Each rotor of a six-rotor drone needs a fitting that joins its motor to the end of a frame tube and shelters the speed controller. Datum: where the motor's axis crosses the tube's axis.

- Tube: 25 mm outside, ending 38 mm from the datum, with an M3 locating screw 48 mm out.
- Motor: foot 70 mm across, seated 16 mm above the datum, four M4 screws on a 40 mm circle at ±30° and ±150° from the line away from the tube. Its three leads come down 26 mm beyond the axis.
- Controller: 24 × 42 × 9 mm, with sockets that face the tube and reach 22 mm down, two M3 screws 50 mm apart. A cap closes it from below with two M3 screws.
- A 7.9 mm cable arrives through the tube.
- Loads: 84 N lift, 3 N m torque.
- Removable in the field, always upright again.
- 360 a year, with no casting tools.

Clamp, motor seat and controller housing have to line up, so I make them one piece, milled from a 6061-T6 block in four set-ups.

The body is a cup of 70 mm, as wide as the motor's foot, and 32 mm high. Its 4 mm roof carries the motor, and the 2 mm wall surrounds the controller. The roof has clear holes for the motor screws and a 14 × 9 mm slot for the leads. Two lobes inside the cup give the cap's screws their thread.

Toward the tube, a neck bored 25.1 mm takes the last 38 mm. A 1.5 mm slit and two M4 screws close its outer 24 mm on the tube, so the unit comes off without harm to the tube. The M3 locating screw sets the motor upright each time. Behind the tube's end the bore narrows to 20 mm: this forms the stop and still passes the cable.

The part in CadQuery (millimetres):

```python
"""Motor mount."""

import math
import cadquery as cq

CLAMP_BORE = 25.1
M4_CLEAR = 4.5
LEAD_IN, THREAD_DEPTH = 0.5, 7
BLOCK = 32
EAR_REACH, EAR_HALF, EAR_SCREW, EAR_BLEND, SLIT = 27, 6.5, 22.5, 5.5, 1.5
PINCH_PITCH, SAW_D, SAW_Y = 16, 50, 34.5
CUP_D, CUP_WALL, CUP_ROOF = 70, 2, 4
MOUNT_SHOULDER, MOUNT_REACH, MOUNT_PIN_X, MOUNT_PINCH_X, MOUNT_NECK_D = 38, 76, 48, 64, 31.2
MOTOR_PCD = 40
MOTOR_HOLE_ANGLES = (30, 150, 210, 330)
CAP_SCREW_R = 31
CAP_SCREW_ANGLES = (55, 235)
ESC_HOLE_Y = 25
PHASE_SLOT_X, MOUNT_WIRE_BORE = 26, 20


def polar(r, angle):
    return r * math.cos(math.radians(angle)), r * math.sin(math.radians(angle))


MOTOR_HOLES = [polar(MOTOR_PCD / 2, a) for a in MOTOR_HOLE_ANGLES]
CAP_HOLES = [polar(CAP_SCREW_R, a) for a in CAP_SCREW_ANGLES]


def clamp(d, length):
    """A ring with a pair of ears toward +y."""
    plane = cq.Workplane("YZ", origin=(-MOUNT_REACH, 0, 0))
    ears = plane.center(EAR_REACH / 2, 0).rect(EAR_REACH, 2 * EAR_HALF).extrude(length)
    return (
        cq.Workplane("YZ", origin=(-MOUNT_REACH, 0, 0))
        .circle(d / 2)
        .extrude(length)
        .union(ears)
        .edges("|X").edges("<Y").fillet(EAR_BLEND)
        .edges("|X").edges(">Y").fillet(1)
    )


def pinch_holes():
    """Two M4 screws: clear in the upper ear, tapped in the lower."""
    screws = cq.Workplane("XY", origin=(-MOUNT_PINCH_X, EAR_SCREW, 0)).rarray(PINCH_PITCH, 1, 2, 1)
    clear = screws.circle(M4_CLEAR / 2).extrude(BLOCK)
    tapped = screws.circle(2).extrude(-BLOCK)
    return clear.union(tapped)


PITCH = {3: 0.5, 4: 0.7, 5: 0.8, 6: 1, 10: 1.5}


def blind_threads(points, d, depth):
    """Tapped holes up from the underside, drilled three pitches deeper."""
    mouths = cq.Workplane("XY", origin=(0, 0, -BLOCK / 2)).pushPoints(points)
    thread = mouths.circle(d / 2).extrude(depth)
    drill = mouths.circle((d - PITCH[d]) / 2).extrude(depth + 3 * PITCH[d])
    return thread.union(drill)


def mount_body():
    width = BLOCK / 2 + EAR_REACH + 1
    shoulder = cq.Workplane("XY").box(MOUNT_SHOULDER, width, BLOCK).translate(
        (-MOUNT_SHOULDER / 2, (width - BLOCK) / 2, 0)
    )
    return (
        cq.Workplane("XY")
        .circle(CUP_D / 2)
        .extrude(BLOCK / 2, both=True)
        .union(shoulder)
        .edges("|Z")
        .edges().filter(lambda e: 1 - MOUNT_SHOULDER < e.Center().x < -1)
        .fillet(7)
    )


def cup():
    """The room for the speed controller, with two lobes for the cap's screws."""
    height = BLOCK - CUP_ROOF
    lobes = (
        cq.Workplane("XY", origin=(0, 0, -BLOCK / 2))
        .polarArray(CUP_D / 2, CAP_SCREW_ANGLES[0], 360, 2)
        .circle(7.5)
        .extrude(height)
    )
    return (
        cq.Workplane("XY", origin=(0, 0, -BLOCK / 2))
        .circle(CUP_D / 2 - CUP_WALL)
        .extrude(height)
        .cut(lobes)
        .edges("|Z")
        .filter(lambda e: abs(e.Center().y) > 1)
        .fillet(6.5)
    )


phase_slot = cq.Workplane("XY").center(PHASE_SLOT_X, 0).slot2D(14, 9, 90).extrude(BLOCK)

# the slit ends in the saw's arc
slit = (
    cq.Workplane("XY")
    .center(-MOUNT_PINCH_X - SAW_D / 2, SAW_Y)
    .slot2D(2 * SAW_D, SAW_D)
    .extrude(SLIT / 2, both=True)
)
pin_hole = cq.Workplane("XY").center(-MOUNT_PIN_X, 0).circle(1.5).extrude(BLOCK)

mount = (
    mount_body()
    .union(clamp(MOUNT_NECK_D, MOUNT_REACH - MOUNT_SHOULDER))
    .cut(cup())
    .cut(phase_slot)
    .copyWorkplane(cq.Workplane("ZY", origin=(-MOUNT_REACH, 0, 0)))
    .pushPoints([(0, 0)])
    .cskHole(CLAMP_BORE, CLAMP_BORE + 2 * LEAD_IN, 90, MOUNT_REACH - MOUNT_SHOULDER)
    .pushPoints([(0, 0)])
    .hole(MOUNT_WIRE_BORE, MOUNT_REACH - PHASE_SLOT_X)
    .cut(slit)
    .cut(pinch_holes())
    .cut(pin_hole)
    .copyWorkplane(cq.Workplane("XY", origin=(0, 0, BLOCK / 2)))
    .pushPoints(MOTOR_HOLES)  # motor foot: 4 x M4 on 40
    .hole(M4_CLEAR)
    .pushPoints([(0, -ESC_HOLE_Y), (0, ESC_HOLE_Y)])
    .hole(3)
    .cut(blind_threads(CAP_HOLES, 3, THREAD_DEPTH))
)

result = mount
```
